Wiring inside a robot's turret parts at six in-line plug pairs, and this part holds them still while the arm shakes, with a cable tie 32 mm to either side of each pair's middle and 20 mm between pairs. The turret's axis at the level of the machined pads is the datum, with x to the rear: M4 threads lie at (8, -40) and (0, 100), a 46 mm cable hole is in the centre, a 130 mm square motor flange, its corners rounded to a 164 mm circle, stands at (71, 50) turned by 35°, the drum's inside radius is 164 mm, and the room is 115 mm high. A grease rib 23 mm wide, which rises 10.5 mm above the pads, comes in from the wall at 135° and ends 68 mm from the axis. The tray is lowered through the roof's opening, to the rear of x = -25, then slides forward under a ledge 98 mm above the pads and past a lug that hangs down to 83 mm between y = -83 and -61. Four pairs belong to the harness that leaves on the +y side, past a clip for its 11 mm bundle at (-20, 75), and two to a motor lead on the -y side; 300 a year.

Laid flat, six pairs with their ties would take 120 by 70 mm of floor, so I stand four of them up and leave that space to the motor and the cables. One bend gives an L: an upright 93 mm high and 80 wide at x = -54 carries four lanes, and the foot carries the other two at the -y side.

It is laser-cut from 3 mm DC01, bent once and zinc plated. The thickness also gives the bundle clip a tapped M4 hole without a nut that could fall into the turret.

The foot's outline goes round its neighbours. It is cut back in the middle, 5 mm short of the cable hole, and narrows to an arm that reaches the far screw beside the motor.

Each tie passes through 6 mm holes between the lanes, so adjoining lanes share them. On the upright the top lane's ties go over the upper edge, which saves a row of holes and some height.

The part in CadQuery (millimetres):

```python
"""Turret tray. The origin is on the upright's outer face at the level of the pads: x = 0 here is x = -54 from the turret's axis."""

import cadquery as cq

CLEARANCE = {4: 4.5}

PLATE = 3
TIE_HOLE, TIE_REACH = 6, 32  # the holes between the lanes; from the pair to its ties
TURRET_TRAY_SPOTS, TURRET_TRAY_HEIGHT, TURRET_TRAY_SPAN, TURRET_LANE = [(62, -40), (54, 100)], 93, (-58, 22), 20
UPRIGHT_TIES = [(sum(TURRET_TRAY_SPAN) / 2 + end * TIE_REACH, 25 + (k - 0.5) * TURRET_LANE) for k in range(4) for end in (-1, 1)]  # y and z
FOOT_TIES = [(50 + end * TIE_REACH, -112 + (k - 0.5) * TURRET_LANE) for k in range(3) for end in (-1, 1)]
TRAY_CLIP, TRAY_CLIP_THREAD = (34, 75), 4

# corners (x, y), or (x, y, radius) where they are rounded
TURRET_TRAY_OUTLINE = [
    (0, TURRET_TRAY_SPAN[0]), (10, TURRET_TRAY_SPAN[0], 2), (10, -130, 4), (90, -130, 4), (90, -70, 4), (72, -29, 4), (26, -29, 12), (26, 22, 12), (40, 40, 8), (40, 88, 4), (63, 94, 4),
    (63, 110, 4), (19, 110, 4), (19, 48, 8), (10, 36, 4), (10, TURRET_TRAY_SPAN[1], 2), (0, TURRET_TRAY_SPAN[1])]


def outline_blank(points, height):
    """A prism on the outline, with its upright edges rounded."""
    blank = cq.Workplane("XY").polyline([p[:2] for p in points]).close().extrude(height)
    for radius in sorted({p[2] for p in points if len(p) > 2}):
        corners = [p[:2] for p in points if len(p) > 2 and p[2] == radius]
        blank = (
            blank.edges("|Z")
            .filter(lambda e: (round(e.Center().x, 3), round(e.Center().y, 3)) in corners)
            .fillet(radius)
        )
    return blank


def angle_section(t, foot, height):
    """An L of one thickness, bent at a radius of that thickness."""
    return (
        cq.Workplane("XZ")
        .moveTo(foot, 0)
        .lineTo(foot, t)
        .lineTo(2 * t, t)
        .tangentArcPoint((t, 2 * t), relative=False)
        .lineTo(t, height)
        .lineTo(0, height)
        .lineTo(0, 2 * t)
        .tangentArcPoint((2 * t, 0), relative=False)
        .close()
    )


def round_holes(plane, spots, d):
    return cq.Workplane(plane).pushPoints(spots).circle(d / 2).extrude(PLATE)


reach = max(abs(v) for corner in TURRET_TRAY_OUTLINE for v in corner[:2]) + 1
result = (
    angle_section(PLATE, reach, TURRET_TRAY_HEIGHT)
    .extrude(reach, both=True)
    .intersect(outline_blank(TURRET_TRAY_OUTLINE, TURRET_TRAY_HEIGHT))
    .cut(round_holes("XY", TURRET_TRAY_SPOTS, CLEARANCE[4]))
    .cut(round_holes("XY", FOOT_TIES, TIE_HOLE))
    .cut(round_holes("YZ", UPRIGHT_TIES, TIE_HOLE))
    .cut(round_holes("XY", [TRAY_CLIP], TRAY_CLIP_THREAD))
)
```
